On its left side a drone's camera turns on this fixed piece, and its tilt servo, which rides inside the camera, pushes against it. Distances are in mm along the tilt axis from the camera's middle. The servo's case ends at 8, and its 3 mm spline of 15 teeth runs on to 10.7. The camera's wall, near 12.5, has a 6.15 hole. The bracket's leg ends at 15.2 and has a 6.1 hole; a boss on it ends at 16.8, 7.3 behind and 3 below the axis, with a cored hole for a 1.4 mm screw. The piece goes in from outside after the camera is in place. It holds 15 N mm at the servo's peak and carries half of a camera of about 10 g through 90° of tilt. 100,000 a year.

One ABS moulding serves as bearing, spline socket and cover. A 6 mm journal passes through the bracket and the camera's wall and stops 0.3 mm short of the servo's case. Its end has a toothed socket 2.7 mm deep, formed by a core pin, which grips 2.4 mm of the spline. Behind the socket the journal is bored out to keep its wall even.

The piece must not turn, so its outer plate, 12 x 16.2 mm, reaches back to the bracket's boss. At the servo's peak, 15 N mm over 7.9 mm puts only 1.9 N on the screw.

The plate is a shallow box with 1.1 mm walls that closes over the boss. The screw's head sinks into a 3.1 mm recess, and a chamfer on the journal's end helps it into the holes.

The part in CadQuery (millimetres):

```python
"""Pivot cap. The left one: its journal takes the servo's spline.
z = 0 lies 19 mm from the camera's middle and z runs toward it; x points up, y to the back."""

from math import cos, radians, sin, tan
import cadquery as cq

UP = (0, 0, 1)
DOWN = (0, 0, -1)
GAP = 0.15  # between mouldings
SMALL_CLEAR = 1.6
SMALL_SINK = 3.1
SPLINE_D, SPLINE_ROOT, SPLINE_TEETH, SPLINE_L = 3, 2.6, 15, 2.7  # the servo's 3 mm 15-tooth spline
TILT_SERVO_X = 8
JOURNAL_D = 6
LEG_X = (13.6, 15.2)
CAP_X = 19
CAP_PEG = (7.3, -3)  # the boss, behind and below the tilt axis, where a driver passes under the hinge of the drone's folding arm


def peg(at, d, length, way=UP, draft=0.5):
    """A round boss that is d across at its start and narrows by the draft along its way."""
    end = d / 2 - length * tan(radians(draft))
    return cq.Workplane(obj=cq.Solid.makeCone(d / 2, end, length, cq.Vector(*at), cq.Vector(*way)))


def spline_plan(grow=0):
    radii = (SPLINE_D / 2 + grow, SPLINE_ROOT / 2 + grow) * SPLINE_TEETH
    angles = [radians(180 * n / SPLINE_TEETH - 90) for n in range(len(radii))]
    return [(r * cos(a), r * sin(a)) for r, a in zip(radii, angles)]


CAP_DEPTH, CAP_JOURNAL = CAP_X - LEG_X[1] - GAP, CAP_X - TILT_SERVO_X - 0.3


def cap_screw(side):
    """Where a cap's screw lies, seen along its journal."""
    return side * CAP_PEG[1], CAP_PEG[0]


def bearing_cap(side):
    """Its axis is z, its outer face lies on z = 0."""
    x, y = cap_screw(side)
    room = (
        cq.Workplane("XY", origin=(0, 2.9, 1.1))
        .rect(9.8, 14)
        .extrude(CAP_DEPTH - 1.1)
        .edges("|Z")
        .fillet(0.9)
    )
    # seat of its screw
    room = room.cut(cq.Workplane("XY", origin=(x, y, 1.1)).circle((SMALL_SINK + 2.6) / 2).extrude(1.1))

    journal = peg((0, 0, 1.1), JOURNAL_D, CAP_JOURNAL - 1.1).faces(">Z").edges().chamfer(0.3)
    sink = cq.Workplane("XY", origin=(x, y, 0)).circle(SMALL_SINK / 2).extrude(1.2)
    clear = cq.Workplane("XY", origin=(x, y, 0)).circle(SMALL_CLEAR / 2).extrude(3)

    return (
        cq.Workplane("XY", origin=(0, 2.9, CAP_DEPTH))
        .workplane(invert=True)
        .placeSketch(cq.Sketch().rect(12, 16.2).vertices().fillet(2))
        .extrude(CAP_DEPTH, taper=3)
        .faces("<Z")
        .edges()
        .chamfer(0.5)
        .cut(room)
        .union(journal)
        .cut(sink)
        .cut(clear)
    )


spline = (
    cq.Workplane("XY", origin=(0, 0, CAP_JOURNAL - SPLINE_L))
    .polyline(spline_plan(0.03))
    .close()
    .extrude(SPLINE_L)
)
core = peg((0, 0, CAP_JOURNAL - SPLINE_L), SPLINE_ROOT - 0.1, CAP_JOURNAL - SPLINE_L - 1.1, DOWN)

result = bearing_cap(1).cut(spline).cut(core)
```
